- Braces the upper deck of a wheel rack against the lower frame when its carrier brakes.
- Datum: the inner corner where an upright face meets the lower frame's flat top.
- Upright: a 60 mm square post up to 160 mm, then a 60 mm tube from 160 to 220, flush with it.
- Lower frame: a 60 mm tube out to 410 mm, then the end member to 470, flush on top.
- Stacked wheels overhang from 235 mm upward.
- Load: an emergency stop slows 2 t at 1.44 m/s². Four frames share it, so each brace takes 720 N, level, at the upper tube.
- Hands reach in here when wheels are stacked.
- 800 a year.

Two weld joints need bridging: post to tube at 160 mm, and long tube to end member at 410. A triangle 208 high and 460 long passes both and stays inside the frame's 220 and 470, so nothing sticks out.

The sloping edge is a strut about 498 mm long. Carrying 720 N level puts some 790 N along it. If I count only a 30 mm strip of the plate, it buckles at about 4.5 kN when 6 mm thick, but at under 0.6 kN when 3 mm thick. So it is 6 mm, in S235 that welds readily to the tubes.

It is laser-cut flat. The inner corner is cut off by 6 mm to clear the weld between post and frame. The tips are blunt, 6 mm at the top and 3 mm at the toe, so they don't burn away in welding. Only the slope stays open to hands, so only its edges are broken, by 0.3 mm.

The model, in CadQuery:

```python
"""Rack gusset. The edges of its slope are broken; the other two sides lie in the welds."""

import cadquery as cq

GUSSET_T = 6
GUSSET = (460, 208)
EDGE_BREAK = 0.3  # on the cut edges that a hand meets, of plates and covers too large for the tumbler


def gusset(long, high, nose=6):
    return (
        cq.Workplane("XY")
        .polyline([(nose, 0), (long, 0), (long, nose / 2), (nose, high), (0, high), (0, nose)])
        .close()
        .extrude(GUSSET_T / 2, both=True)
    )


broken = True

plate = gusset(*GUSSET)
if broken:
    plate = plate.edges().sort(lambda e: e.Length())[-2:].chamfer(EDGE_BREAK)

result = plate
```
